- End plate of a hoist drum's cage: it hangs one shaft bearing under two beams and holds the ends of a tie rail and a guard-roller rod.
- Datum: shaft axis. The beams' undersides are 93.5 mm above it, with M6 screws coming down at 52.5 mm to each side.
- Bearing: two-bolt flange unit, M10 bolts 45 mm above and below the axis. A 30 mm rotating hub may enter the shaft's opening.
- Tie rail: M6 screw 95 mm below. Roller rod: M4 screw 86.5 mm to one side and 29 mm below.
- One plate in four also carries a limit switch, with M4 screws 38 mm to each side.
- Load: 0.53 kN across the shaft, toward the line's exit, and 60 N along it.
- Outdoors. 16 needed each year.

Stress hardly matters here; the threads set the thickness. The beams' M6 screws enter the plate's top edge, and 12.7 mm leaves 3.3 mm of metal on each side of them. The same thickness lets the M10 bolts engage 11 mm of thread.

The cross load makes 0.53 kN x 93.5 mm = 50 N m, which the beam screws, 105 mm apart, hold with about 0.5 kN each. The top is therefore 160 mm wide. Below the bearing the outline narrows to a foot for the tie rail, and an ear reaches out to the roller rod.

The shaft's opening is 36 mm, 3 mm clear of the hub all round. All four plates get the switch's threads, so there is one drawing and one drilling set-up. The outline is laser-cut from 6061 plate, then drilled, tapped and anodised.

The part in CadQuery (millimetres):

```python
"""Cage plate."""

import cadquery as cq

THICK = 9.53
HEAVY = 12.7
PITCH = {3: 0.5, 4: 0.7, 5: 0.8, 6: 1, 8: 1.25, 10: 1.5, 12: 1.75, 16: 1.5, 20: 1.5}
CLEAR = {3: 3.4, 4: 4.5, 5: 5.5, 6: 6.6, 8: 8.5}
TUBE_H = 50
SPINE_TOP = -55
BEAM_BOTTOM = SPINE_TOP - 2 * TUBE_H
BEAM_V = 52.5
GEAR_TOP = 84
SHAFT_Z = BEAM_BOTTOM - THICK - GEAR_TOP
CAGE_HOLE = 36
CAGE_RAIL_Z = -95
CAGE_TOP = BEAM_BOTTOM - SHAFT_Z
CAGE_OUTLINE = ((-80, CAGE_TOP), (-80, 40), (-60, -45), (-18, -112), (18, -112), (55, -62), (108, -52), (108, -14), (80, 25), (80, CAGE_TOP))
UNIT_BOLTS = 90
ROLLER_AT = (86.5, -29)
LIMIT_SWITCH = (62, 56, 40)
EAR = 7
SIDES = (-1, 1)


def blind_tapped(m, depth):
    """A metric thread; a blind one is drilled three pitches deeper."""
    d = round(m - PITCH[m] + 0.01, 1)
    full = depth + 3 * PITCH[m]
    return (
        cq.Workplane("XY")
        .polyline([(0, 0), (m / 2, 0), (m / 2, -depth), (d / 2, -depth), (d / 2, -full), (0, -full - 0.3 * d)])
        .close()
        .revolve(360, (0, 0, 0), (0, 1, 0))
    )


def ears(size):
    """The two screws of a bought unit with a mounting ear at each end."""
    return [(s * (size[0] / 2 + EAR), 0) for s in SIDES]


part = (
    cq.Workplane("XY")
    .polyline(CAGE_OUTLINE)
    .close()
    .extrude(HEAVY)
    .edges("|Z")
    .fillet(8)
    .faces(">Z")
    .workplane(origin=(0, 0, 0))
    .tag("top")
    .hole(CAGE_HOLE)
    .workplaneFromTagged("top")
    .pushPoints([(0, s * UNIT_BOLTS / 2) for s in SIDES])
    .hole(10)
    .workplaneFromTagged("top")
    .pushPoints([(0, CAGE_RAIL_Z)])
    .hole(CLEAR[6])
    .workplaneFromTagged("top")
    .pushPoints([ROLLER_AT])
    .hole(CLEAR[4])
    .workplaneFromTagged("top")
    .pushPoints(ears(LIMIT_SWITCH))
    .hole(4)
)

for s in SIDES:
    part = part.cut(blind_tapped(6, 16).translate((s * BEAM_V, CAGE_TOP, HEAVY / 2)))

result = part
```
